Two equal idlers in a row carry the drive from a small motor to a camera's tilt axis. They run in a shallow room in the fork's cheek, 10 mm from its floor to its cover and 29 mm high.

From the tilt axis, the fixed 4 mm pins stand at 21.6 and 39.2 mm, and the motor's shaft at 54.4 mm. The gear on the tilt axis has 32 teeth and lies 2.1 to 7.1 mm above the floor. The motor's steel pinion has 16 teeth and lies 0.3 to 4.3 mm above it. All teeth are module 0.8.

A clutch limits the tilt axis to 0.65 N m. The idlers turn at less than 10 rpm, in dry gas, and only now and then. One design has to serve in both places.

The pins' spacing of 17.6 mm at module 0.8 sets 22 teeth. What remains open is the width, the metal and how the gear stays on its pin.

Gear and pinion lie at different heights, so I make the idler 9.5 mm wide. It then covers both, and the same part fits either pin. It also nearly fills the 10 mm room: floor and cover keep it in place with 0.5 mm of play, and no clip or washer is needed.

At 0.65 N m the teeth carry 0.65/0.0128 = 51 N. On the pinion's 4 mm of width that bends them at 51/(4 × 0.8 × 0.33) = 48 MPa, which brass bears easily. Brass also runs on a steel pin at this speed without a bush, so the bore is simply 4.05 mm. The blank is turned from bar and hobbed, with the teeth thinned a little for backlash.

The model, in build123d:

```python
"""Tilt idler."""

import math
from build123d import *

DOWEL_D = 4
DOWEL_PLAY = 0.05
DOWEL_FREE = DOWEL_D + DOWEL_PLAY
CAM_M = 0.8
CAM_IDLER_Z = 22
CAM_BACKLASH = 0.08
TILT_IDLER_W = 9.5


def section(points):
    """Half section of a round piece from (diameter, z) corners; a third number chamfers the corner, or rounds it if negative."""
    with BuildSketch(Plane.XZ) as half:
        with BuildLine():
            Polyline(*[(p[0] / 2, p[1]) for p in points], close=True)
        make_face()
        for d, z, size in (p for p in points if len(p) == 3):
            corner = half.vertices().sort_by_distance((d / 2, z, 0))[0]
            chamfer(corner, size) if size > 0 else fillet(corner, -size)
    return half.sketch


def flank(m, teeth, backlash, steps=4, rim=0):
    """(radius, half angle) up one involute flank of 20 degrees, from the root to the tip."""
    pitch_r = m * teeth / 2
    base_r, root_r, tip_r = pitch_r * math.cos(math.radians(20)), pitch_r - 1.25 * m, rim or pitch_r + m
    involute = lambda r: math.tan(math.acos(base_r / r)) - math.acos(base_r / r)
    half = lambda r: (math.pi * m / 2 - backlash / 2) / (2 * pitch_r) + involute(pitch_r) - involute(max(r, base_r))
    return [(r, half(r)) for r in (root_r + (tip_r - root_r) * k / steps for k in range(steps + 1))]


def tooth_gaps(m, teeth, backlash, rim=0):
    """The toothed profile that the hob leaves of a blank; a tooth points along +x."""
    side, step, edges = flank(m, teeth, backlash, rim=rim), 2 * math.pi / teeth, []
    point = lambda r, a: Vector(r * math.cos(a), r * math.sin(a))
    (root_r, root_a), (tip_r, tip_a) = side[0], side[-1]
    for a in (k * step for k in range(teeth)):
        rise, fall = [point(r, a - h) for r, h in side], [point(r, a + h) for r, h in side[::-1]]
        edges += [Edge.make_spline(rise), Edge.make_three_point_arc(rise[-1], point(tip_r, a), fall[0]), Edge.make_spline(fall),
                  Edge.make_three_point_arc(fall[-1], point(root_r, a + step / 2), point(root_r, a + step - root_a))]
    return Face(Wire(edges))


def gear_blank(m, teeth, width, bore, hub_d=0, length=0):
    tip = m * (teeth + 2)
    hub = [(hub_d, width), (hub_d, length, 0.3), (bore, length, 0.3)] if hub_d else [(bore, width, 0.3)]
    return [(bore, 0, 0.3), (tip, 0), (tip, width), *hub]


TILT_IDLER = gear_blank(CAM_M, CAM_IDLER_Z, TILT_IDLER_W, DOWEL_FREE)
blank = TILT_IDLER
m = CAM_M
teeth = CAM_IDLER_Z
width = TILT_IDLER_W
backlash = CAM_BACKLASH
broached = None

root_d = m * (teeth - 2.5)
with BuildPart() as gear:
    revolve(section([(min(p[0], root_d - 1), *p[1:]) for p in blank]), Axis.Z)
    extrude(tooth_gaps(m, teeth, backlash) - Face(Wire.make_circle(root_d / 2 - 1)), width, dir=(0, 0, 1))
    if broached:
        extrude(broached, max(p[1] for p in blank), mode=Mode.SUBTRACT)

result = gear.part
```
